Something has to stop a toy car's axles from sliding sideways out of their bearings. Each axle is a plain 3 mm square bamboo stick with 0.4 mm corners, turning in acetal bushings whose flange is 10 mm across with a 4.2 mm bore. The part turns with the stick, about 0.6 mm clear of the flange, and rubs on it dry when the car is pushed sideways with up to its own weight, 0.63 N. A child slides it into place by hand, past the stick's end, where a wheel will later bite into the middle of the flats; those must stay unmarked. Each car takes three, which makes 150,000 a year.

A plain stick offers no groove or shoulder, so the ring must hold by friction and still slide by hand. It rubs dry on the bushing, which speaks for acetal, and it is small enough to mould in quantity with a gate on the flange's rim. Acetal wears faster on acetal than on steel, but 0.63 N on some 13 mm² of face is about 0.05 MPa, and only while the car is pushed sideways.

The bore is an eight-pointed star, so the stick fits in any of several positions. Its lands stand 2.88 mm apart, 0.12 mm tight on the stick. A 3.3 mm circle blunts them, so they press beside the middle of each flat and leave that clean for the wheel. Both ends have a lead-in.

The body is 7.4 mm across and 3 mm long, with 1 mm of wall outside the star's points. A flange 8.4 mm across and 1 mm thick faces the bushing. It bears on the face around the bore and is far too wide to enter it.

The model, in build123d:

```python
"""Retaining ring."""

from build123d import *

LEAD = 0.3  # the bore's lead-ins are twice this deep, and flare by twice this a side
STICK = 3
STAR_R, STAR_SLOT = 2.7, 0.8  # star bore: the stick's corners lie free in four of its eight points
STAR_FLATS, STAR_CLEAR = STICK - 0.12, 3.3  # its blunt lands grip lightly, and clear the middle of the flats, where the wheels bite
STAR_BOSS = 7.4
RING_L, RING_FLANGE_D, RING_FLANGE = 3, 8.4, 1
UP = Align.CENTER, Align.CENTER, Align.MIN
DOWN = Align.CENTER, Align.CENTER, Align.MAX


def facing(origin, way, across=None):
    """A place whose z axis points that way, and its x axis across."""
    return Plane(origin, x_dir=across, z_dir=way).location


def star(length, flats=STAR_FLATS, slot=STAR_SLOT, clear=STAR_CLEAR):
    """The eight-pointed bore with a lead-in at each end, centred on z = 0; clear: the circle that blunts its lands."""
    with BuildPart() as bore:
        with BuildSketch():
            Rectangle(flats, flats)
            Rectangle(flats, flats, rotation=45)
            with PolarLocations(0, 4, angular_range=180):
                SlotOverall(2 * STAR_R, slot)
            if clear:
                Circle(clear / 2)
        extrude(amount=length / 2, both=True)
        with Locations(facing((0, 0, length / 2), (0, 0, 1)), facing((0, 0, -length / 2), (0, 0, -1))):
            Cone(flats / 2, flats / 2 + 2 * LEAD, 2 * LEAD, align=DOWN)
    return bore.part


with BuildPart() as ring:
    Cylinder(RING_FLANGE_D / 2, RING_FLANGE, align=UP)
    Cylinder(STAR_BOSS / 2, RING_L, align=UP)
    chamfer(ring.edges().group_by(Axis.Z)[-1], 0.2)
    with Locations((0, 0, RING_L / 2)):
        add(star(RING_L), mode=Mode.SUBTRACT)

result = ring.part
```
